- Frame of a wafer handling drive. It closes a vacuum chamber's wall opening from inside and carries the main bearings.
- Levels count outward from the wall's inner face.
- Wall: opening for a 184 mm pilot, flat land to 250 mm, twelve M5 threads on 212 mm from 0°, 5 mm dowels on that circle at 15° and 225°.
- Bearing pair: 66 mm outside, from -16 to +6. A ring with six M4 screws on 90 mm seats at -17 and clamps it.
- Main nut, on the bearings' shaft: 70 mm outside, turns from +12 to +26.
- Motor housing: 128 mm bore, foot seated at +7. On 177 mm, every 45° from -78°, it has 3 mm dowels at the first and fifth stations and M3 screws at the others.
- Motor can: 103.9 mm foot ring with O-ring, from +10 to +16.
- The arm sweeps past at -25.5.
- Room air outside, 1e-7 mbar inside; 80 °C bake; mounted either way up.
- 300 a year.

Air sets the load. On the 195 mm seal it pushes 0.101 x π/4 x 195² = 3.0 kN toward the chamber, or 250 N for each of the twelve bolts.

The seal must fit between the opening and the bolts. Its groove runs from 190 to 203 mm and leaves 1.75 mm to the bolt holes. A 186 mm O-ring, stretched 2% onto the groove's inner wall, stays put overhead. At 225 mm the rim just surrounds the bolts' counterbores, which sink the heads 0.5 mm.

I turn the flange and its groove from a 6061-T6 slug and mill the holes. At 300 a year a casting tool doesn't pay, and pores would leak. The surface stays bare for the vacuum.

The 66 mm bearing bore is 23 mm deep and ends at a 62.5 mm lip, which touches only the outer ring. On the other side a spigot with 0.04 mm of play centres the motor housing and carries its own O-ring. Inside that spigot, a 104 mm bore takes the can.

The part in build123d (millimetres):

```python
"""Chamber flange. Seals on the inside of the chamber wall and carries the main bearings.

z = 0 on the face toward the arm and counts outward; the wall's inner face, the brief's datum, is at z = 17.
"""

import math
from collections import namedtuple
from build123d import *

Bearing = namedtuple("Bearing", "bore outside width balls", defaults=[0])
Groove = namedtuple("Groove", "width depth")
Screws = namedtuple("Screws", "standard d length places thread_depth vented", defaults=[0, False])
Seal = namedtuple("Seal", "bore cord")
FIT, WIDE_FIT = 0.04, 0.1  # play of a spigot, and of one over 90 across that aligns no bearing, taken off its diameter
PRESS_SEAT = {3: 2.98, 4: 3.97, 8: 7.97}  # reamers for pressed pins: under size by twice the hole's tolerance or more
EDGE = 0.5
FINE_EDGE = 0.3
LEAD_IN = 1  # chamfer that an O-ring passes
CAP_SCREW = "ISO4762"
SUNK_SCREW = "ISO10642"
PITCH = {2: 0.4, 2.5: 0.45, 3: 0.5, 4: 0.7, 5: 0.8}
CLEARANCE = {2: 2.4, 2.5: 2.9, 3: 3.4, 4: 4.5, 5: 5.5}
COUNTERBORE = {2.5: 5, 3: 6, 4: 7.5, 5: 9.5}
HEAD_SINK = {3: 3.2, 5: 5.5}  # counterbores that bring a cap screw's head under the face
DOWEL_D = 3
DOWEL_SINK = 5
REAM_STOCK, REAM_RUN = 0.2, 0.6  # a reamed hole is drilled this much smaller and deeper
GLAND = {1: Groove(1.4, 0.75), 1.5: Groove(2, 1.15), 2: Groove(2.7, 1.5), 5: Groove(6.5, 3.8)}  # by O-ring cord: squeezed 23 to 25%
PISTON_CORD = 2  # of the O-rings round spigots
PISTON_DROP = 2 * GLAND[PISTON_CORD].depth
FLANGE_D, FLANGE_T = 225, 17
CHAMBER_SEAL = Seal(190, 5)
CHAMBER_CIRCLE, CHAMBER_DOWEL_D = 212, 5
FOOT_D = 184
BOSS_H = 7
FOOT_CIRCLE, FOOT_DOWEL_ANGLE, FOOT_STEP = 177, -78, 45  # eight stations: two dowels, six screws
SPIGOT_H, CAN_BOSS_D, CAN_BOSS_H = 6.5, 116, 9
CAVITY_D = 92  # of the recess under the main nut
NUT_RECESS = 1  # its depth below the can's seat
FOOT_Z = FLANGE_T + BOSS_H
REACH_Z = FOOT_Z + CAN_BOSS_H
STATOR_D = 128
CAN_RING_H = 6
CAN_FOOT_D = 104
MAIN_BEARING, MAIN_BEARING_Z = Bearing(50, 66, 8, balls=26), 1  # a pair, back to back
MAIN_OUTER_LAND = 62.5
MAIN_SPACER_H = 6
MAIN_TOP_Z = MAIN_BEARING_Z + 2 * MAIN_BEARING.width + MAIN_SPACER_H
SHOULDER_CIRCLE = 90


def polar(r, angle):
    return r * math.cos(math.radians(angle)), r * math.sin(math.radians(angle))


def circle(d, count, first=0):
    return [polar(d / 2, first + 360 * k / count) for k in range(count)]


FOOT_STATIONS = [polar(FOOT_CIRCLE / 2, FOOT_DOWEL_ANGLE + angle) for angle in range(0, 360, FOOT_STEP) if angle % 180]
FOOT_SCREWS = Screws(CAP_SCREW, 3, 16, FOOT_STATIONS, thread_depth=8)
SHOULDER_SCREWS = Screws(SUNK_SCREW, 4, 12, circle(SHOULDER_CIRCLE, count=6), thread_depth=8.5, vented=True)
CHAMBER_BOLTS = Screws(CAP_SCREW, 5, 20, circle(CHAMBER_CIRCLE, count=12), vented=True)
CHAMBER_DOWELS = [polar(CHAMBER_CIRCLE / 2, angle) for angle in (15, 225)]  # not opposite: the robot seats one way only
FOOT_DOWELS = circle(FOOT_CIRCLE, 2, FOOT_DOWEL_ANGLE)
DOWNWARD = (Align.CENTER, Align.CENTER, Align.MAX)
FLIP = Rot(180, 0, 0)


def level(z):
    """A face that looks up."""
    return Pos(0, 0, z)


def underside(z):
    """A face that looks down."""
    return Pos(0, 0, z) * FLIP


def on(face, points):
    return [Pos(point) * face for point in points]


def half_section(*corners):
    """The half section of a turned piece from its corners (diameter, z) or (diameter, z, chamfer)."""
    spots = [Vector(c[0] / 2, c[1]) for c in corners]
    points = []
    for k, (corner, spot) in enumerate(zip(corners, spots)):
        neighbours = spots[k - 1], spots[(k + 1) % len(spots)]
        points += [spot + (n - spot).normalized() * corner[2] for n in neighbours] if len(corner) == 3 else [spot]
    with BuildSketch(Plane.XZ) as section:
        Polygon(*points, align=None)
    return section.sketch


def piston_groove(d, z, fit=WIDE_FIT):
    """Corners, going up, of an O-ring groove round a spigot."""
    half = GLAND[PISTON_CORD].width / 2
    return (d - fit, z - half), (d - PISTON_DROP, z - half), (d - PISTON_DROP, z + half), (d - fit, z + half)


def drilled(face, points, d, depth):
    with Locations(*on(face, points)):
        Cylinder(d / 2, depth, align=DOWNWARD, mode=Mode.SUBTRACT)


def tapped(face, screws):
    """Blind threads, with the tap drill three pitches deeper."""
    drilled(face, screws.places, screws.d, screws.thread_depth)
    drilled(face, screws.places, screws.d - PITCH[screws.d], screws.thread_depth + 3 * PITCH[screws.d])


def cleared(face, screws, depth):
    drilled(face, screws.places, CLEARANCE[screws.d], depth)


def counterbored(face, screws, depth, head_depth=None):
    cleared(face, screws, depth)
    drilled(face, screws.places, COUNTERBORE[screws.d], head_depth or HEAD_SINK[screws.d])


def reamed(face, points, d, depth):
    drilled(face, points, d, depth)
    drilled(face, points, round(d) - REAM_STOCK, depth + REAM_RUN)


def dowel_seat(face, points, d=DOWEL_D, depth=DOWEL_SINK):
    reamed(face, points, PRESS_SEAT[d], depth)


def ring_groove(face, bore, size):
    with BuildSketch(Plane(face)) as groove:
        Circle(bore / 2 + size.width)
        Circle(bore / 2, mode=Mode.SUBTRACT)
    extrude(groove.sketch, -size.depth, mode=Mode.SUBTRACT)


def face_groove(face, seal):
    ring_groove(face, seal.bore, GLAND[seal.cord])


can_seat, spigot, step = REACH_Z - CAN_RING_H, STATOR_D - FIT, FOOT_Z + SPIGOT_H
with BuildPart() as flange:
    revolve(half_section(
        (MAIN_BEARING.outside, 0, FINE_EDGE), (FLANGE_D, 0, EDGE), (FLANGE_D, FLANGE_T, EDGE), (FOOT_D, FLANGE_T), (FOOT_D, FOOT_Z, FINE_EDGE),
        (spigot, FOOT_Z), *piston_groove(STATOR_D, FOOT_Z + SPIGOT_H / 2, FIT), (spigot, step, FINE_EDGE), (CAN_BOSS_D, step), (CAN_BOSS_D, REACH_Z, EDGE),
        (CAN_FOOT_D, REACH_Z, LEAD_IN), (CAN_FOOT_D, can_seat), (CAVITY_D, can_seat), (CAVITY_D, can_seat - NUT_RECESS),
        (MAIN_OUTER_LAND, can_seat - NUT_RECESS), (MAIN_OUTER_LAND, MAIN_TOP_Z), (MAIN_BEARING.outside, MAIN_TOP_Z)), Axis.Z)
    face_groove(level(FLANGE_T), CHAMBER_SEAL)
    counterbored(underside(0), CHAMBER_BOLTS, FLANGE_T)
    drilled(level(FLANGE_T), CHAMBER_DOWELS, CHAMBER_DOWEL_D, FLANGE_T)
    tapped(level(FOOT_Z), FOOT_SCREWS)
    dowel_seat(level(FOOT_Z), FOOT_DOWELS)
    tapped(underside(0), SHOULDER_SCREWS)

result = flange.part
```
